**Pivot for a rocking link on a toy's side**

- Datum: the outer face of a 2.5 mm wooden plate.
- A wooden link, 2.5 mm thick with a 5.3 mm hole, must rock freely with its inner face at 7.95 mm. It swings about 28°, 2.7 times a second, dry.
- The plate has a 4.95 mm hole at this place. A slot 10.25 x 2.75 mm crosses it, with a board's tabs on both sides, 0.3 mm below the face.
- A 2.5 mm tapping screw with a 9 mm washer passes through from outside into the board behind the plate, whose edge lies 2.5 mm below the datum. The washer also keeps the link on.
- A hand leaning on the toy makes the link pull sideways with 35 N, at 9.2 mm.
- The screw is good for about 115 N.
- 40,000 a year, fitted by a child.

The link's pull tries to tip the part over, so its foot matters most. With a 7.5 mm foot the screw sees 35 x 9.2 / 3.75 = 86 N, inside its 115 N. A foot under 5.6 mm would ask for more than the screw holds.

The screw shouldn't take the sideways pull as well. A 5 mm spigot, 2.2 mm long and 0.05 mm tight in the plate, does that and holds the part while the link is laid on.

Above the foot the body rises 7.7 mm to a shoulder. The journal on top is 5 mm across and 3 mm long, which leaves the 2.5 mm link 0.25 mm free on each side when the washer is tight.

Acetal slides dry on wood and is stiff enough to be clamped. The part is moulded, with 1° of draft on the body and a 2.7 mm bore that widens toward the spigot.

The part in build123d (millimetres):

```python
"""Spacer. Stands on the rear plate, whose hole takes the link's pull through the spigot; the link rocks on its journal."""

from math import radians, tan
from build123d import *

PLY = 2.5
TAB_SINK = 0.3
END_PLAY = 0.3
LEAD_IN = 0.3
DRAFT = 1
FRONT_INSIDE = 40
REAR_INSIDE = 34.2  # between the toy's two rear plates; takes the widest battery box, 33.9
LINK_PLAY = 0.25
SPACER_D = 7.5
JOURNAL_D = 5
SPIGOT_D = 5
SPACER_BORE = 2.7
CRANK_BOSS_OUT = 0.5  # the boss that carries the link's other end stands this far proud of the pulley's hub, so that the link clears the hub
PULLEY_HUB_L = 4
FRONT_OUT, REAR_OUT = FRONT_INSIDE / 2 + PLY, REAR_INSIDE / 2 + PLY
PULLEY_Y = FRONT_OUT + END_PLAY + PULLEY_HUB_L / 2
LINK_Y = PULLEY_Y + PULLEY_HUB_L / 2 + CRANK_BOSS_OUT + LINK_PLAY
SPACER_L, JOURNAL_L, SPIGOT_L = LINK_Y - LINK_PLAY - REAR_OUT, PLY + 2 * LINK_PLAY, PLY - TAB_SINK

top, lean = SPACER_L + JOURNAL_L, SPACER_L * tan(radians(DRAFT))
with BuildPart() as spacer:
    with BuildSketch(Plane.XZ):
        Polygon((SPACER_BORE / 2 + lean, -SPIGOT_L), (SPIGOT_D / 2 - LEAD_IN, -SPIGOT_L), (SPIGOT_D / 2, LEAD_IN - SPIGOT_L), (SPIGOT_D / 2, 0),
                (SPACER_D / 2, 0), (SPACER_D / 2 - lean, SPACER_L), (JOURNAL_D / 2, SPACER_L),
                (JOURNAL_D / 2, top - LEAD_IN), (JOURNAL_D / 2 - LEAD_IN, top), (SPACER_BORE / 2, top), align=None)
    revolve(axis=Axis.Z)

result = spacer.part
```
